When a cassette turret reaches the robot's side, a spring-loaded ball has to drop into something on its spindle and hold it there with no current, against 5 N at 250 mm. The piece turns with the 20 mm spindle on a 5 x 5 x 14 mm key and is clamped in a 16 mm space, between a 25 mm spacer below and the 27 mm inner ring of a bearing above, whose outer ring stands still. From its lower face the ball's axis is 7.5 mm up; the ball is 8 mm across, presses inward with about 70 N once it has dropped in, and its centre can travel between 19.3 and 21.8 mm from the spindle's axis, at the side opposite the key once the turret is in place. The housing's bore is 37 mm, the space is greased and closed, and 200 pieces are needed a year.

Holding 5 N at 250 mm takes 1.25 N·m. A 90° notch has 45° flanks, so the ball's 70 N gives about 70 N sideways; at 20 mm radius that is 1.4 N·m before friction.

The ring is 35 mm across, which leaves 1 mm to the housing. The notch is 3.4 mm deep. The ball settles 1.7 mm into it and rests on both flanks, clear of the bottom, so it centres the turret without play of its own.

During the swing the ball runs on the plain rim under point contact, which would press a groove into soft stainless. I use 440C: turned, keyway broached, notch milled, then hardened and ground.

The keyway lies opposite the notch, so the two cuts don't weaken the same side; 4 mm of wall remains under the notch. The top millimetre tapers from 29 to 27 mm, so the ring bears on the bearing's inner ring only and can't rub the fixed outer one.

The model, in CadQuery:

```python
"""Detent ring. The keyway lies on +x and the notch on -x. It runs greased, shut in between the sealed bearings."""

import cadquery as cq

SPINDLE_BEARING = (20, 27, 42, 12)  # 6004: bore, inner ring, outside, width
KEY_W = 5
HUB_KEY_DEPTH = 2.3
DETENT_RING_D, DETENT_RING_H, DETENT_NOTCH, SLEEVE_BORE = 35, 16, 3.4, SPINDLE_BEARING[0] + 0.1
DETENT_TRACK = DETENT_RING_H - 1


def turned(*profile):
    """Revolves a profile of (diameter, z) about the z axis."""
    return cq.Workplane("XZ").polyline([(d / 2, z) for d, z in profile]).close().revolve(360, (0, 0), (0, 1))


shoulder = SPINDLE_BEARING[1]
ring = turned((SLEEVE_BORE, 0), (DETENT_RING_D, 0), (DETENT_RING_D, DETENT_TRACK), (shoulder + 2, DETENT_TRACK), (shoulder, DETENT_RING_H), (SLEEVE_BORE, DETENT_RING_H))
keyway = cq.Workplane("XY").box(SPINDLE_BEARING[0] / 2 + HUB_KEY_DEPTH, KEY_W, DETENT_RING_H, centered=(False, True, False))
notch = cq.Workplane("XY").center(-DETENT_RING_D / 2, 0).polygon(4, 2 * DETENT_NOTCH).extrude(DETENT_RING_H)

result = ring.cut(keyway).cut(notch)
```
